This shaft takes torque from a worm reducer to the sprocket of a rubber track. Count from the reducer's middle, outward.

- Reducer: hollow output, 25 H8 with an 8 mm keyway, from -56 to 56.
- Flanged bearing UCFL205: balls at 130, inner ring of 25 bore from 115.7 to 149.8. Its bore's corner clears a fillet of 1 mm at most.
- Sprocket: hub from 155 to 201, teeth centred at 171, also 25 bore with an 8 mm keyway. The bore's inboard mouth is bevelled 1 mm. A 5 mm washer and an M12 castle nut with a split pin hold it.

A bolt at the inboard end has to clamp reducer, a loose sleeve and bearing ring together, and the sprocket must come off without disturbing them.

Torque is 80 N m running and 160 at peak. The track pulls at the teeth with up to 3.7 kN while the shaft turns at 107 rpm. Wet and muddy. 600 a year.

The bores set 25 mm, so the question is whether it lasts. At the bearing the track's pull gives 3,700 x 41 = 152 N m, or 99 MPa, reversing every turn. Peak torque adds 52 MPa of shear. C45 takes this if the notches are mild.

A 32 mm collar stands between bearing and sprocket. The end bolt, in an M10 thread 28 deep, draws the bearing's ring against one side; the castle nut draws the sprocket against the other. Each can be undone alone. Both corners have 1 mm fillets, the most that the bearing's ring clears, and are ground with the seats.

The shaft is turned, and each 8 mm keyway milled 4 deep. The outer one runs out at the seat's end to suit a square-ended 40 mm key. At peak it bears 12,800 / (39.5 x 3) = 108 MPa.

The 25 mm diameter stops 1 mm short at both ends, so washers press on the hubs. A 3.2 mm cross hole takes the split pin.

The model, in CadQuery:

```python
"""Drive shaft. z runs outward from the inboard end, which lies 55 inboard of the reducer's middle; the keys lie toward +x.
Names in _Y, and SHAFT_IN, count from the vehicle's centre plane."""

import cadquery as cq

TRACK_Y = 375
AXLE_SHORT = 1
LEAD_IN = 0.5
SPROCKET_HUB_OUT = 30
SPROCKET_HUB_IN = 16  # short on the inboard side, so that the bearing stands close to the teeth
SHAFT_BORE, SHAFT_D, SHAFT_COLLAR_D, SHAFT_THREAD, SHAFT_STUB = 25, 24.98, 32, 12, 24
SHAFT_FILLET = 1  # on both sides of the collar, as large as the corner of the bearing's bore takes
SHAFT_TAP, SHAFT_TAP_DEPTH = 10, 28
KEY_W = 8
KEY_H = 7
KEY_L = 50
KEY_SEAT = 4
SPROCKET_KEY_L = 40  # DIN 6885 B, which bears over its whole length
SPROCKET_WASHER = (13, 35, 5)  # DIN 6340
CASTLE_FLOOR = 10
CASTLE_SLOT = 3.5
SPLIT_PIN_HOLE = 3.2
REDUCER_Y = 204  # middle of the size 063 worm reducer
REDUCER_HUB_L = 112
UNIT_H = 35.8
BRACKET_Y = 278
NECK_L = 26
NECK_PLATE_T = 14
THREAD_PITCH = {3: 0.5, 4: 0.7, 5: 0.8, 6: 1, 8: 1.25, 10: 1.5, 12: 1.75, 14: 2, 16: 2}
SHAFT_IN = REDUCER_Y - REDUCER_HUB_L / 2 + AXLE_SHORT  # the drive shaft's inboard end
UNIT_Y = BRACKET_Y + NECK_L + NECK_PLATE_T  # the flanged bearing's back
SPROCKET_HUB_L = SPROCKET_HUB_IN + SPROCKET_HUB_OUT
SHAFT_COLLAR_FROM = UNIT_Y + UNIT_H - SHAFT_IN
SHAFT_COLLAR_TO = TRACK_Y - SPROCKET_HUB_IN - SHAFT_IN
SHAFT_SEAT_TO = SHAFT_COLLAR_TO + SPROCKET_HUB_L - AXLE_SHORT
SHAFT_PIN_AT = SHAFT_SEAT_TO + AXLE_SHORT + SPROCKET_WASHER[2] + CASTLE_FLOOR + CASTLE_SLOT / 2
SPROCKET_KEY_Y = TRACK_Y + SPROCKET_HUB_OUT - (AXLE_SHORT + SPROCKET_KEY_L) / 2  # just clear of the washer, which keeps it in
SHAFT_KEYS = (REDUCER_Y - SHAFT_IN, SPROCKET_KEY_Y + (KEY_L - KEY_W - SPROCKET_KEY_L) / 2 - SHAFT_IN)  # middles of the keyways; the outer one runs out at the seat's end


def stub(shoulder, thread, length):
    """Corners of a threaded end above a shoulder, up to the axis."""
    r, lead, end = thread / 2, 0.75 * THREAD_PITCH[thread], shoulder + length
    return [(r, shoulder), (r, end - lead), (r - lead, end), (0, end)]


def shaft_profile():
    r, collar = SHAFT_D / 2, SHAFT_COLLAR_D / 2
    return [(0, 0), (r - 1, 0), (r, 1), (r, SHAFT_COLLAR_FROM), (collar - LEAD_IN, SHAFT_COLLAR_FROM), (collar, SHAFT_COLLAR_FROM + LEAD_IN),
            (collar, SHAFT_COLLAR_TO - LEAD_IN), (collar - LEAD_IN, SHAFT_COLLAR_TO), (r, SHAFT_COLLAR_TO), (r, SHAFT_SEAT_TO - 1), (r - 1, SHAFT_SEAT_TO),
            *stub(SHAFT_SEAT_TO, SHAFT_THREAD, SHAFT_STUB)]


def at_collar_root(edge):
    z = edge.Center().z
    return abs(edge.radius() - SHAFT_D / 2) < 1e-4 and SHAFT_COLLAR_FROM - 0.1 < z < SHAFT_COLLAR_TO + 0.1


shaft = (
    cq.Workplane("XZ")
    .polyline(shaft_profile())
    .close()
    .revolve(360, (0, 0, 0), (0, 1, 0))
    .edges("%CIRCLE")
    .filter(at_collar_root)
    .fillet(SHAFT_FILLET)
)

keyways = (
    cq.Workplane("YZ")
    .workplane(offset=SHAFT_BORE / 2 - KEY_SEAT)
    .pushPoints([(0, z) for z in SHAFT_KEYS])
    .slot2D(KEY_L, KEY_W, 90)
    .extrude(KEY_H)
)
tap = cq.Workplane("XY").circle(SHAFT_TAP / 2).extrude(SHAFT_TAP_DEPTH)  # M10
tap_drill = cq.Workplane("XY").circle((SHAFT_TAP - THREAD_PITCH[SHAFT_TAP]) / 2).extrude(SHAFT_TAP_DEPTH + 5)
pin_hole = cq.Workplane("YZ", origin=(0, 0, SHAFT_PIN_AT)).circle(SPLIT_PIN_HOLE / 2).extrude(SHAFT_D / 2, both=True)

result = shaft.cut(keyways).cut(tap).cut(tap_drill).cut(pin_hole)
```
